- Joins two parallel top beams at one end of a foam cutter and carries the gearboxes of two lifting screws.
- Datum: midway between the beams, on the line through both screws; y points to the machine's end.
- Beams: 60 mm wide, centred at x ±1,025 mm. The plate is welded to their undersides.
- Gearboxes stand on top at x ±950 mm, each on four M8 screws at ±30 mm both ways, put in from below. A 20 mm screw shaft passes down through each.
- A third gearbox stands at x = 0, on four M8 screws at x ±15, y ±30 mm.
- Guide rods of 25 mm diameter end in the plate at x ±950, y +100 mm. They are passed in from above and must be held closely.
- Load per lifting screw: 2 kN rated, 12 kN if one corner jams.
- 120 a year.

One plate across both beams fixes all three gearboxes and both rods in a single cut, so their spacing does not depend on welding. It is 12 mm S235, laser-cut.

A lifting screw hangs 45 mm inside the beam's edge. If one corner jams, 12 kN x 45 mm = 540 N m acts on the pad. The pad is 180 mm wide, but the screw stands only 45 mm from its near end, and at 45 degrees its load spreads over 90 mm of the beam's edge. That makes 250 MPa, above the 235 MPa at which S235 yields, so a jam could bend the plate for good. At the rated 2 kN it is 42 MPa. Before it is made, the plate must be changed from S235 to S355, in the same 12 mm.

Only the ends need that width, so the plate narrows to 90 mm between the pads. The strip is soft: under its own weight it could sag up to 6 mm if its ends were free to tilt, and up to 10 mm with the third gearbox and its share of the shafts, about 6 kg, on its middle. Its level has to be checked after welding, and again with the gearbox and shafts on.

The plate stops 8 mm short of the beams' outer faces, which leaves a ledge for the weld. The shaft holes are 30 mm and the gearbox holes 9 mm, both with clearance. The rod holes are reamed to 25 mm and countersunk to 27 mm on top, to lead the rods in. Inner and outer corners are rounded to 10 mm.

The model, in build123d:

```python
"""Head plate."""

from build123d import *

X, Y, Z = Vector(1, 0, 0), Vector(0, 1, 0), Vector(0, 0, 1)
SIDES = (-1, 1)
CLEAR = {4: 4.5, 5: 5.5, 6: 6.6, 8: 9, 10: 11, 12: 13}  # clearance holes; a hole at a thread's own size is tapped
TUBE = 60
WALL = 4
POST_X = 1025
PLATE_T, HEAD_W, HEAD_PAD = 12, 80, 160
SCREW_X, SCREW_Y, ROD_Y = 950, 3420, 3520
ROD_D = 25
ROD_SINK = ROD_D + 2
CUBE_HOLES = (60, 60)
CUBE_SIDE_HOLES = (60, 30)
SHAFT_HOLE = 30


def facing(spot, way, across=None):
    """A place at spot whose z axis points along way."""
    return Location(Plane(origin=spot, z_dir=way, x_dir=across or (Y if abs(Vector(way).X) > 0.5 else X)))


def outline(plane, corners, radius=0):
    with BuildSketch(plane) as shape:
        with BuildLine():
            Polyline(*corners, close=True)
        make_face()
        if radius:
            fillet(shape.vertices(), radius)
    return shape.sketch


def holes(d, depth, spots, way=Z):
    """Holes that reach depth each way from their spots."""
    with Locations(*[facing(spot, way) for spot in spots]):
        Cylinder(d / 2, 2 * depth, mode=Mode.SUBTRACT)


def grid(a, b):
    return [(i * a / 2, j * b / 2) for i in SIDES for j in SIDES]


end, step, near, far = POST_X + TUBE / 2 - 2 * WALL, POST_X - HEAD_PAD, -HEAD_W / 2 - 5, ROD_Y - SCREW_Y + 35
with BuildPart() as plate:
    extrude(outline(Plane.XY, [(-end, near), (end, near), (end, far), (step, far), (step, -near), (-step, -near), (-step, far), (-end, far)], 10), amount=PLATE_T)
    holes(SHAFT_HOLE, PLATE_T, [(s * SCREW_X, 0, 0) for s in SIDES])
    with Locations(*[(s * SCREW_X, ROD_Y - SCREW_Y, PLATE_T) for s in SIDES]):
        CounterSinkHole(ROD_D / 2, ROD_SINK / 2, counter_sink_angle=90)
    holes(CLEAR[8], PLATE_T, [(s * SCREW_X + x, y, 0) for s in SIDES for x, y in grid(*CUBE_HOLES)] + [(x, y, 0) for y, x in grid(*CUBE_SIDE_HOLES)])

result = plate.part
```
